Two identical arms, one 47 mm above the other, keep a balance's hanger upright. Each spans from the fixed frame to the hanger, both aluminium 6061, and hangs between thin foils, which lie under the lower arm and on top of the upper one, 50 mm apart.

Measure from the frame's edge; the hanger's edge is at 88 mm. At each end 3 mm of foil must stay free. Bars 26 x 6 x 1 mm and M2 x 4 screws clamp the 0.1 mm foils, 9 mm either side of the centreline, at 6 and 82 mm.

At the lower arm's level a 14 mm pillar stands on the centreline at 57 mm, and 5.6 mm screw heads at 23 and 47 mm; two more pillars begin 18 mm out. The upper arm has 4 mm between foils and frame.

A 17 N push, 8 mm from the hanger's link, gives 17 x 8 / 50 = 2.7 N per arm. 10 to 30 °C; order quantity 6,000 a year.

At 2.7 N the arm is hardly stressed; heat and the things in its way decide its form. It is 6061-T6, like frame and hanger, so all three grow alike. A steel arm would differ by 82 x 0.000011 x 20 = 0.018 mm between 10 and 30 °C and set the hanger's link askew.

The arm is a flat frame, cut on the laser and then drilled and tapped. It is 82 mm long, which leaves the 3 mm of free foil at each end. The width of 30 mm takes the 26 mm clamp bars and stays 3 mm off the outer pillars.

A window of 21 x 68 mm lets the middle pillar and the screw heads stand inside the lower arm, with 3.5 mm on each side of the pillar. The upper arm has the same window, so one part serves both places.

The thickness is 3 mm. An M2 x 4 screw reaches 2.9 mm past bar and foil, so it uses the full thread without sticking out.

The part in build123d (millimetres):

```python
"""Guide arm. The frame's edge is at y = -80, the hanger's at y = 8."""

from build123d import *

GUIDE_T = 3
GUIDE_HALF = 15
SPAN = 3
BAND = 6
FRAME_Y = -80
HANGER_Y = 8
FLEX_X = 9
Y = Plane.XZ
Z = Plane.XY
SIDES = (1, -1)


class via(tuple):
    """A point of an outline through which an arc passes."""


def outline(*points):
    """A face from corners (u, v), rounded corners (u, v, r) and via points."""
    edges, count = [], len(points)
    for k, p in enumerate(points):
        q, r = points[(k + 1) % count], points[(k + 2) % count]
        if not isinstance(p, via):
            edges.append(Edge.make_three_point_arc(p[:2], tuple(q), r[:2]) if isinstance(q, via) else Edge.make_line(p[:2], q[:2]))
    face = Face(Wire(edges))
    for u, v, r in (p for p in points if len(p) == 3):
        face = face.fillet_2d(r, [face.vertices().sort_by_distance((u, v, 0))[0]])
    return face if face.normal_at().Z > 0 else -face


def rect(u0, u1, v0, v1, r=0):
    return outline(*((u, v, r) if r else (u, v) for u, v in ((u0, v0), (u1, v0), (u1, v1), (u0, v1))))


def discs(d, *places):
    return [Face(Wire.make_circle(d / 2, Plane((*p, 0)))) for p in places or [(0, 0)]]


def prisms(faces, start, end, draft=0, along=Z, true=None):
    """Sketches extruded from level start to end, narrowing by the draft; they have their size at level true."""
    sign, solids = -1 if along is Y else 1, []
    way = along.z_dir * sign * (end - start)
    for face in faces if isinstance(faces, list) else [faces]:
        solid = Solid.extrude(along.offset(sign * start) * face, way)
        if draft:
            walls = [f for f in solid.faces() if abs(f.normal_at().dot(along.z_dir)) < 0.5]
            solid = solid.draft(walls, Plane(along.offset(sign * (start if true is None else true)).origin, z_dir=way), draft)
        solids.append(solid)
    return solids


def pad(*args, **words):
    add(prisms(*args, **words))


def cut(*args, **words):
    add(prisms(*args, **words), mode=Mode.SUBTRACT)


def seat_holes(y):
    return [(s * FLEX_X, y) for s in SIDES]


GUIDE_ENDS = (FRAME_Y + SPAN, HANGER_Y - SPAN)
GUIDE_HOLES = seat_holes(GUIDE_ENDS[0] + BAND / 2) + seat_holes(GUIDE_ENDS[1] - BAND / 2)

with BuildPart() as p:
    pad(rect(-GUIDE_HALF, GUIDE_HALF, *GUIDE_ENDS, 1.5), 0, GUIDE_T)
    cut(rect(4.5 - GUIDE_HALF, GUIDE_HALF - 4.5, GUIDE_ENDS[0] + 7, GUIDE_ENDS[1] - 7, 3), 0, GUIDE_T)
    cut(discs(2, *GUIDE_HOLES), 0, GUIDE_T)

result = p.part
```
